On a prosthetic wrist the hook tilts by hand and locks at three angles. This plate carries the tilt axis and guides the lock. Heights are from the wrist plug's flat face; x is dorsal, y medial.

- Plug: 36 mm across, four M2.5 threads at x = ±8, y = ±12.3 mm.
- Tilt axis: along y, at height 9 mm. Two 5.96 mm journals turn with the hook; their 8.6 mm heads begin at y = ±11.1.
- Two lock sectors, y = ±1.7 to ±6.5, 14 mm in radius, swing 30° each way. At one end their ears, x = -11.6 to -6, must be stopped at height 5.5.
- Lock slider: 2.5 mm thick, 19 mm wide, on the plug's face. It slides 4.4 mm dorsally from a stop at x = -14.5; a neck 10 mm wide leaves on the volar side.
- Load: 26 N m about the tilt axis or square to it.
- Rain and sweat; 120 a year.

The worst case is 26 N m square to the tilt axis: one lug is pulled and the other pushed, with 26 / 0.0177 = 1,470 N each. Each lug is 4.3 mm thick with 2 mm of metal beside its 6 mm hole, so it sees 85 MPa. Aluminium 7075 bears that easily, and plate and lugs are milled from one block. Both holes are reamed in line.

The base is 36 mm across and 5.5 mm thick, so its top is the ears' stop. A window lets the sectors through and ends at x = -10.1, which leaves 1.5 mm of ledge under the ears. Round reliefs in its corners give the cutter room.

Underneath, a guide 2.6 mm deep and 19.5 mm wide holds the slider with 0.1 mm of play in height; its shoulder at x = -14.5 is the slider's stop. Beside each lug the top is sunk 1.1 mm to clear the journals' heads. The plate is anodised clear all over, its running seats too: in sweat, bare 7075 would corrode against the stainless steel journals and slider. A film of 0.01 mm narrows each hole by about 0.01 mm, which leaves the journals 0.03 mm of play.

The model, in OpenSCAD:

```openscad
// Lug plate. z runs along the forearm from the elbow axis: the plug's flat face, from which the brief gives heights, is at z = 234.5.

$fn = 96;
eps = 0.01;

WRIST_PIVOT = 243.5;
SCREW_CLEARANCE = 2.9;  // M2.5

BASE_D = 36;
BASE_B = 234.5;
LUG_PLATE_T = 5.5;
PLATE_BOLTS = [for (x = [-8, 8], y = [-12.3, 12.3]) [x, y]];
LUG_IN = 6.7;
LUG_OUT = 11;
LUG_RADIUS = 5;
BUSH_D = 6;
BUSH_FLANGE_D = 8.6;
SLIDER_T = 2.5;
SLIDER_HALF = 9.5;
SLIDER_NECK = 5;
SLIDER_END = -14.5;
LUG_WINDOW = [-10.1, 13.9];
GUIDE_PLAY = 0.1;
LUG_TOP = BASE_B + LUG_PLATE_T;
FLANGE_ROOM = WRIST_PIVOT - BUSH_FLANGE_D / 2 - 0.3;

module slider_guide() {
    guide = SLIDER_HALF + 0.25;
    neck = SLIDER_NECK + 0.3;
    offset(r = 1.7) offset(delta = -1.7)
        translate([SLIDER_END, -guide]) square([24 - SLIDER_END, 2 * guide]);
    translate([-24, -neck]) square([SLIDER_END + 24 + 1, 2 * neck]);
}

// Beside each lug, for the head of its journal.
module flange_room() {
    half = 4.9;
    r = 2.1;
    polygon([
        [half, 22],
        for (a = [0:3.75:90]) [half - r + r * cos(a), LUG_OUT + r * (1 - sin(a))],
        for (a = [90:-3.75:0]) [-half + r - r * cos(a), LUG_OUT + r * (1 - sin(a))],
        [-half, 22]
    ]);
}

// Both lugs in one block; the window parts them.
module lugs() {
    translate([0, LUG_OUT, 0]) rotate([90, 0, 0])
        linear_extrude(2 * LUG_OUT) {
            translate([0, WRIST_PIVOT]) circle(LUG_RADIUS);
            translate([-LUG_RADIUS, LUG_TOP - 1])
                square([2 * LUG_RADIUS, WRIST_PIVOT - LUG_TOP + 1]);
        }
}

module lug_window() {
    translate([LUG_WINDOW[0], -LUG_IN])
        square([LUG_WINDOW[1] - LUG_WINDOW[0], 2 * LUG_IN]);
    // corner reliefs
    for (x = [LUG_WINDOW[0] + 1.5, LUG_WINDOW[1] - 1.5], side = [-1, 1])
        translate([x, side * (LUG_IN - 0.6)]) circle(1.6);
}

difference() {
    union() {
        translate([0, 0, BASE_B]) cylinder(d = BASE_D, h = LUG_PLATE_T, $fn = 192);
        lugs();
    }

    translate([0, 0, BASE_B - eps])
        linear_extrude(SLIDER_T + GUIDE_PLAY + eps) slider_guide();

    for (side = [0, 1])
        mirror([0, side, 0]) translate([0, 0, FLANGE_ROOM])
            linear_extrude(LUG_TOP - FLANGE_ROOM + eps) flange_room();

    translate([0, 0, BASE_B - 1])
        linear_extrude(WRIST_PIVOT + LUG_RADIUS - BASE_B + 2) lug_window();

    // screws
    for (p = PLATE_BOLTS)
        translate([p[0], p[1], BASE_B - 0.5])
            cylinder(d = SCREW_CLEARANCE, h = LUG_PLATE_T + 1);

    // pivot
    translate([0, 0, WRIST_PIVOT]) rotate([90, 0, 0])
        cylinder(d = BUSH_D, h = 2 * LUG_OUT + 1, center = true);
}
```
